A floor robot's mop module, 0.5 kg with its water, slides in from behind. One finger should release it, and it must click in by itself. Design the catch that sits on the module's ABS lid.

All sizes in mm from the robot's centre on the floor, y back, z up:

- The lid's top is at z 40.5. A slot in it for the catch's foot spans x ±9 and y 130 to 136, and is 0.6 deep.
- Above lies the robot's roof, at z 45 up to y 141.5 and at z 46.8 behind that, over x ±10.
- A window through this roof, which is 2.5 thick, spans x ±9.3 and y 157 to 165.3.
- The robot's back ends at y 169. The finger must find its hold behind that.
- Release below 10 N. The module must stay in when the robot is held upright by its front.
- 200,000 a year, opened daily.

A daily click with no separate spring suggests a bending leaf, and ABS can be welded into the slot of the ABS lid. The latch is one strip, 18 mm wide and 2 mm thick. It rises from its foot and runs back just under the roof to a finger tab behind the robot. The step in the roof sets how far back the latch's knee lies: at y 141.5 the top of the rise is at z 44.65 and the roof at 45, a gap of 0.35 mm. With the knee 2 mm further forward, the rise would reach 45.05 there and touch.

A barb reaches 2.3 mm into the window. Its rear face leans forward by 0.6 mm at its top. Its front is a long ramp, which presses the leaf down as the module slides in.

To free the barb, a finger at the tab bends about 35 mm of leaf. With E = 2,300 MPa that takes about 6 N, and the root then sees 6 x 35 / 12 = 18 MPa, low enough for daily use.

With an upright rear face the barb would jam. Its top stands above the bending leaf, so while it sinks by 2.3 mm it also swings back by almost 0.5, and the window's edge is only 0.15 behind the barb's foot. Thanks to the lean, the top starts 0.15 + 0.6 = 0.75 before that edge and passes it with 0.25 to spare. The module's weight of 5 N presses the leaf down with 5 x 0.6 / 2.6 = 1.2 N, a fifth of what frees it, so it still holds.

The section is the same across the width, so the mould parts across the middle, with 0.5 degrees of draft to each side.

The part in FreeCAD (millimetres):

```python
"""Tank latch. Its section in the robot's (y, z), along z. It lets go at about 6 N on its tab."""

import math

import FreeCAD as App
import Part
from FreeCAD import Vector

THIN = 2
REAR_R = 169
TANK_RIM = 38.5
TANK_LID_TOP = TANK_RIM + THIN
TANK_LATCH_X, TANK_LATCH_ROOF, TANK_CATCH = 9, 46.8, (157, 165.3)
LATCH_LEAF = 2
LATCH_CATCH = 2.3
LATCH_KNEE = 144
LATCH_FOOT, LATCH_FOOT_Z = (130, 136), TANK_LID_TOP - 0.6


def outline(corners, z=0, inset=0):
    """A closed wire at height z through counterclockwise (x, y) or (x, y, radius), moved inward by the inset."""
    points = [Vector(corner[0], corner[1], z) for corner in corners]
    pieces, edges = [], []
    for i, corner in enumerate(corners):
        before = (points[i] - points[i - 1]).normalize()
        after = (points[(i + 1) % len(points)] - points[i]).normalize()
        # inward normals of the two sides that meet here
        n1, n2 = Vector(-before.y, before.x, 0), Vector(-after.y, after.x, 0)
        miter = (n1 + n2) * (1 / (1 + n1.dot(n2)))
        point = points[i] + miter * inset
        if len(corner) > 2:
            # an outer corner's radius shrinks with the inset, an inner corner's grows
            side = 1 if before.cross(after).z > 0 else -1
            reach = side * corner[2] - inset
            center = point + miter * reach
            middle = center - (n1 + n2).normalize() * reach
            pieces.append((center - n1 * reach, middle, center - n2 * reach))
        else:
            pieces.append((point,))
    for i, piece in enumerate(pieces):
        if len(piece) > 1:
            edges.append(Part.Arc(*piece).toShape())
        edges.append(Part.LineSegment(piece[-1], pieces[(i + 1) % len(pieces)][0]).toShape())
    return Part.Wire(edges)


leaf, catch, (front, heel) = TANK_LATCH_ROOF - 0.3, TANK_CATCH[1] - 0.15, LATCH_FOOT
barb, under = TANK_LATCH_ROOF + LATCH_CATCH, leaf - LATCH_LEAF
# the barb's rear face leans forward, so that its top clears the window's edge as it swings down
section = [(front, LATCH_FOOT_Z), (heel, LATCH_FOOT_Z), (heel, TANK_LID_TOP + 0.3), (LATCH_KNEE + 4, under, 3), (REAR_R + 0.8, under), (REAR_R + 1.9, 29), (REAR_R + 4.6, 29, 0.6), (REAR_R + 4.6, 31), (REAR_R + 3.5, 32),
           (REAR_R + 2.6, leaf, 1.5), (catch, leaf), (catch - 0.6, barb), (catch - 7, leaf), (LATCH_KNEE + 3.5, leaf, 3), (heel - 1.8, TANK_LID_TOP + 1.9), (front, TANK_LID_TOP + 1.9)]

# true size at the middle, narrower toward both ends by a draft of 0.5 degrees
inset = TANK_LATCH_X * math.tan(math.radians(0.5))
latch = Part.makeLoft([outline(section, -TANK_LATCH_X, inset), outline(section), outline(section, TANK_LATCH_X, inset)], True, True)

result = latch
Part.show(result)
```
